The cup that joins a below-elbow limb to the forearm shell of a powered arm.

Datum: the shell's elbow end, depth counted toward the hand, on the socket's axis.
- Shell mouth: oval bore 66 x 77 mm, 15 mm deep. Two shell ribs carry the oval on to 42 mm, at 160° and 200° from the top.
- Second seat: round bore 48.4 mm, at 85 to 94 mm.
- M3 screws come through the shell at 8 mm (40° and 320°) and 36 mm (160° and 200°), square to the oval. All angles are taken about a point 4.5 mm above the socket's axis, where the oval is widest.
- A foam pad needs a closed end at 101 mm.
- Limb: 60 x 65 mm at the mouth, about 50 mm at 64 mm, 36 mm at 89 mm, where its end begins to round, 100 mm long. Elbow: 63 mm across the bones 33 mm behind the datum, 55 mm at 55 mm behind.
- Two electrodes, 27 x 18 x 10 mm, flange 31 x 22 x 1.5 mm on the skin side, above and below at 64 mm; behind each flange a 3 mm cushion, 33.5 x 24.5 mm, squeezed into a 33 x 24 mm pocket.
- Loads: 42 N m across the arm, 152 N along it. No harness.
- Sweat; 150 a year, each to its wearer's cast.

Every socket differs, so it is sintered from PA12 without a mould.

An oval collar and a 48 mm nose sit in the two seats, 80 mm apart, and turn 42 N m into 525 N on each. The general wall is 3 mm. Over the limb it grows to 9 mm at the crown, to take two of the four threaded inserts. Two ribs ahead of the collar take the others. All insert holes are blind, so that no insert meets skin.

Two tapered wings reach 58 mm past the brim and close from 63 to 55 mm. Each springs 4 mm over the elbow, at about 1% strain by estimate, with a thicker 4.5 mm root. Their own grip is only some 30 N on a straight arm, which misses the 152 N pull along it by some 120 N. So each wing has a 4 mm hole, 48 mm behind the datum and 9 mm below the socket's axis, countersunk to 7.5 mm on the skin side. The wings slant there, one by 17° and the other by 6°, and each hole stands square to its wing, so that no edge of the rivet's head presses on the skin. A flush rivet in it, with a 7 mm head of 90°, holds a 20 mm strap on the wing's outside and lets it turn as the elbow bends. The strap is closed round the upper arm once the socket is on; nothing goes over the shoulder, so it is no harness. The strap keeps the wings from opening, so that the 63 mm bones can't pass the 55 mm gap; it must hold each wing against some 140 N (27 N x 152 / 30). How far it gives on a soft arm is open: before use, each socket must hold a pull of 152 N on its wearer. Until it has, this need counts as not met.

The electrodes go in from inside. A 2 mm ledge backs their cushions, which press them on the skin. The brim is rounded by 1.2 mm.

CAD program (CadQuery, mm):

```python
"""Inner socket. The oval cup for the wearer's limb. Two flat, tapered wings hang the arm from the elbow: each springs 4 mm over its condyle, with 27 N and 1% of strain.
X runs toward the hand and Z up. The shell's elbow end, the datum, lies at x = -214, and the socket's axis at y = 3, z = 0."""

import math
import cadquery as cq

FOREARM_ROWS = [(-214, -32, 38, -41, 40, 2, 4.5), (-180, -36, 42, -43, 43, 2, 2), (-140, -42, 42, -43.5, 43, 2, 0), (-100, -44, 40, -43.5, 43, 2, 0), (-70, -39, 36, -40.5, 40, 2, 0), (-40, -32, 31, -33, 32, 2, 0), (-15, -26, 25.5, -25.5, 25.5, 2, 0), (-1.5, -23.8, 23.8, -23.8, 23.8, 2, 0)]
ELBOW_X, ELBOW_SEAT_L, SEAT_WALL, SEAT_PLAY, BRIM_L, COLLAR_STEP = FOREARM_ROWS[0][0], 15, 2, 0.2, 3, 0.4
CUP_WALL, CUP_END, CUP_END_R, CUP_Y = 3, -112.8, 12, 3
WING_ROWS = [(-280, -20, 42, -42, 36, 6, -10), (-269, -20, 41, -42, 36, 6, -9), (-247, -26, 43, -42, 36, 5, -5), (-231, -28.5, 41.5, -42, 36, (3.4, 4), -3)]
WING_ROOT_WALL, CROWN_WALL = 4.5, 9
CUP_ROWS = [(-175, -28, 34, -32.5, 32.5, 2.1, 1.5), (-150, -25.5, 31.5, -28.3, 28.3, 2.2, 0), (CUP_END, -18, 24, -21, 21, 2, 0)]
TRIM, TRIM_R, BRIM_EDGE_R = [(-220, 23), (-278, -3), (-278, -20), (-220, -30)], 7, 1.2  # the edge of the brim and its wings, from the side
ELBOW_SCREWS = [(-206, 40), (-206, 320), (-178, 160), (-178, 200)]
INSERT_D = 4
INSERT_HOLE_L = 4.8
RIB_W = 12
RIB_END = -172
NOSE_D = 48
NOSE_X = (-129, -120)
ELECTRODE, ELECTRODE_FLANGE, ELECTRODE_X, ELECTRODE_R, ELECTRODE_TILT = (27, 18, 10), (31, 22, 1.5), -150, 23.5, 10
MOUNT_RIM = 3
MOUNT_T = 3
MOUNT_LEDGE = 2
# The rivets of the strap that keeps the wings from opening. RIVET_SKIN: y of each wing's skin side there, and its slant
RIVET_X, RIVET_Z, RIVET_D, RIVET_SINK_D = -262, -9, 4, 7.5
RIVET_SKIN = [(-18.2, -17), (38.5, 6)]


def elbow_section(inset):
    """The shell's section at its elbow end, made smaller all round."""
    _, y0, y1, z0, z1, n, mid = FOREARM_ROWS[0]
    return y0 + inset, y1 - inset, z0 + inset, z1 - inset, n, mid


def on_collar(x, angle):
    """A place on the oval of the socket's collar, with z square to it and pointing outward."""
    y0, y1, z0, z1, _, mid = elbow_section(SEAT_WALL + SEAT_PLAY)
    s, c = math.sin(math.radians(angle)), math.cos(math.radians(angle))
    a, b = (y1 - y0) / 2, abs((z1 if c > 0 else z0) - mid)
    r = 1 / math.hypot(s / a, c / b)
    return cq.Location((x, (y0 + y1) / 2 - r * s, mid + r * c), (1, 0, 0), math.degrees(math.atan2(s / a ** 2, c / b ** 2)))


INSERT_PLACES = [on_collar(*at) for at in ELBOW_SCREWS]
RIVET_PLACES = [cq.Location((RIVET_X, y, RIVET_Z), (0, 0, 1), slant) * cq.Location((0, 0, 0), (1, 0, 0), -math.copysign(90, y)) for y, slant in RIVET_SKIN]  # z points out through the wing


def section(x, y0, y1, z0, z1, n, mid):
    """The outline across X at x: y0 to y1 wide at height mid, z0 to z1 high. n: 2 an ellipse, 3 full, 6 nearly square; (above, below) if they differ."""
    y, half, edges = (y0 + y1) / 2, (y1 - y0) / 2, []
    for high, power in zip((z1 - mid, z0 - mid), n if isinstance(n, tuple) else (n, n)):
        turns = [k * math.pi / 400 for k in range(401)]
        rise = [abs(math.sin(t)) ** (2 / power) if 0 < k < 400 else 0 for k, t in enumerate(turns)]
        fine = [cq.Vector(x, y + half * math.copysign(abs(math.cos(t)) ** (2 / power), math.cos(t)), mid + high * r) for t, r in zip(turns, rise)]
        run = [0]
        for a, b in zip(fine, fine[1:]):
            run.append(run[-1] + (b - a).Length)
        points = [fine[0]]
        for k in range(1, 12):
            s = run[-1] * k / 12
            i = sum(v <= s for v in run) - 1
            points.append(fine[i] + (fine[i + 1] - fine[i]) * ((s - run[i]) / (run[i + 1] - run[i])))
        points.append(fine[-1])
        ways = [cq.Vector(0, 0, way * high).normalized() * (run[-1] / 12) for way in (1, -1)]
        edges.append(cq.Edge.makeSpline(points, tangents=ways, parameters=list(range(13)), scale=False))
    return cq.Wire.assembleEdges(edges)


def rounded(s, r):
    """Rows that close the end s flat, with an edge of radius r."""
    x, y0, y1, z0, z1, n, mid = s
    out = []
    for f in (1, 0.99, 0.97, 0.93, 0.87, 0.8, 0.7, 0.6, 0.5, 0.4, 0.3, 0.2, 0.12):
        edge = r * (1 - f)
        out.append((x - r * (1 - math.sqrt(1 - f * f)), y0 + edge, y1 - edge, z0 + edge, z1 - edge, n, mid))
    return out


def even(rows):
    """Rows at even steps, on curves that pass through the given ones and never overshoot them: a loft through uneven sections bulges."""
    flat = [(*r[:5], *(r[5] if isinstance(r[5], tuple) else (r[5], r[5])), r[6]) for r in rows]
    steps = [math.hypot(b[0] - a[0], max(abs(v - u) for u, v in zip(a[1:5], b[1:5]))) for a, b in zip(flat, flat[1:])]
    rates = [[(v - u) / h for u, v in zip(a, b)] for a, b, h in zip(flat, flat[1:], steps)]
    slopes = [rates[0], *([2 * p * q / (p + q) if p * q > 0 else 0 for p, q in zip(a, b)] for a, b in zip(rates, rates[1:])), rates[-1]]
    out, count = [], min(max(round(sum(steps) / 15), 20), 40)
    for i in range(count):
        s, k = i * sum(steps) / (count - 1), 0
        while k < len(steps) - 1 and s > steps[k]:
            s, k = s - steps[k], k + 1
        t, h = s / steps[k], steps[k]
        r = [(1 + 2 * t) * (1 - t) ** 2 * a + t * (1 - t) ** 2 * h * p + t * t * (3 - 2 * t) * b + t * t * (t - 1) * h * q for a, b, p, q in zip(flat[k], flat[k + 1], slopes[k], slopes[k + 1])]
        out.append((*r[:5], (r[5], r[6]), r[7]))
    return out


def laid(rows, wall):
    if wall:
        slope = lambda k, i: (rows[min(k + 1, len(rows) - 1)][i] - rows[max(k - 1, 0)][i]) / (rows[min(k + 1, len(rows) - 1)][0] - rows[max(k - 1, 0)][0])
        inner = [(r[0], *(r[i] + wall * math.hypot(1, slope(k, i)) * (1 if i % 2 else -1) for i in range(1, 5)), *r[5:]) for k, r in enumerate(rows)]
        rows = [(inner[0][0] - 1, *inner[0][1:])] + inner[1:]
    last = (rows[-1][0] - wall, *rows[-1][1:])
    return even(rows[:-1] + rounded(last, CUP_END_R - wall))


def body(rows, wall=0.0):
    """A smooth solid along X through rows (x, y0, y1, z0, z1, n, mid), square at its first end and closed with a rounded edge at its last.
    With wall: the room inside, which runs past the open end."""
    return cq.Solid.makeLoft([section(*r) for r in laid(rows, wall)])


def block(xs, ys, zs, place=cq.Location()):
    box = cq.Workplane("XY").box(*(abs(b - a) for a, b in (xs, ys, zs)))
    return box.translate((sum(xs) / 2, sum(ys) / 2, sum(zs) / 2)).val().moved(place)


def across(width):
    return -width / 2, width / 2


def elbow_slice(inset, length):
    """The elbow's oval, drawn out along X"""
    return cq.Solid.extrudeLinear(section(ELBOW_X, *elbow_section(inset)), [], cq.Vector(length, 0, 0))


ELECTRODE_PLACES = [cq.Location((ELECTRODE_X, CUP_Y, 0), (1, 0, 0), angle) * cq.Location((0, 0, ELECTRODE_R), (0, 1, 0), ELECTRODE_TILT) for angle in (0, 180)]
MOUNT_SIZE = [v + 2 * MOUNT_RIM for v in ELECTRODE[:2]]


def socket_collar():
    """The oval collar that sits in the shell, with its two ribs"""
    collar = cq.Workplane(obj=block((ELBOW_X, ELBOW_X + ELBOW_SEAT_L), across(120), across(120)))
    # Under the two lower screws, socket and shell each have a rib that carries the collar's oval forward
    for (x, _), place in zip(ELBOW_SCREWS[2:], INSERT_PLACES[2:]):
        collar = collar.union(block((ELBOW_X + ELBOW_SEAT_L - 1 - x, RIB_END - x), across(RIB_W), (-15, 2), place))
    return collar.intersect(elbow_slice(SEAT_WALL + SEAT_PLAY, RIB_END - ELBOW_X))


def socket_rows():
    """The rows of the socket's outside, and those from which its room is set in: the wall is thicker over the limb, where it holds two inserts, and at the root of the wings."""
    collar = lambda inset: [(x, *elbow_section(SEAT_WALL + SEAT_PLAY + inset)) for x in (ELBOW_X - BRIM_L, ELBOW_X + ELBOW_SEAT_L)]
    thicker = lambda row, wall: (row[0], row[1] + wall - CUP_WALL, row[2] - wall + CUP_WALL, row[3], row[4] - CROWN_WALL + CUP_WALL, *row[5:])
    inside = [thicker(row, WING_ROOT_WALL if row is WING_ROWS[-1] else CUP_WALL) for row in WING_ROWS + collar(0)]
    return WING_ROWS + collar(COLLAR_STEP) + CUP_ROWS, inside + CUP_ROWS


ledge, brim, behind = ELECTRODE_FLANGE[2] + MOUNT_T, TRIM[0][0], WING_ROWS[0][0] - 5
outside, inside = socket_rows()

cup = cq.Workplane(obj=body(outside)).union(elbow_slice(0, -BRIM_L)).union(socket_collar())
for place in ELECTRODE_PLACES:
    cup = cup.union(block(*[across(v + 2 * MOUNT_LEDGE) for v in MOUNT_SIZE], (-2, ledge + MOUNT_LEDGE), place))
nose = (
    cq.Workplane(cq.Plane(origin=(ELECTRODE_X, CUP_Y, 0), xDir=(0, 0, -1), normal=(1, 0, 0)))
    .circle(NOSE_D / 2)
    .extrude(NOSE_X[1] - ELECTRODE_X)
)
cup = cup.union(nose).cut(body(inside, CUP_WALL))

trim = (
    cq.Workplane("XZ", origin=(0, 60, 0))
    .polyline([(behind, 60), (brim, 60), *TRIM, (brim, -60), (behind, -60)])
    .close()
    .extrude(120)
    .edges("|Y")
    .filter(lambda e: abs(e.Center().z) < 50)
    .fillet(TRIM_R)
)
cup = cup.cut(trim)
cup = (
    cup.edges()
    .filter(lambda e: e.BoundingBox().xmax < brim + 0.1 and e.geomType() != "LINE")
    .fillet(BRIM_EDGE_R)
)

for place in ELECTRODE_PLACES:
    cup = cup.cut(block(*[across(v) for v in MOUNT_SIZE], (-8, ledge), place))
    cup = cup.cut(block(*[across(v + 1) for v in ELECTRODE[:2]], (0, 20), place))

# blind, with 1.8 mm of nylon toward the skin
insert_hole = cq.Workplane("XY", origin=(0, 0, -INSERT_HOLE_L)).circle(INSERT_D / 2).extrude(INSERT_HOLE_L + 1)
for place in INSERT_PLACES:
    cup = cup.cut(insert_hole.val().moved(place))

# cut from 1 mm inside the room, through the wing
sink = (RIVET_SINK_D - RIVET_D) / 2 + 1
rivet_hole = (
    cq.Workplane("XZ")
    .polyline([(0, -1), (RIVET_D / 2 + sink, -1), (RIVET_D / 2, sink - 1), (RIVET_D / 2, 2 * CUP_WALL - 1), (0, 2 * CUP_WALL - 1)])
    .close()
    .revolve(360, (0, 0, 0), (0, 1, 0))
)
for place in RIVET_PLACES:
    cup = cup.cut(rivet_hole.val().moved(place))

result = cup
```
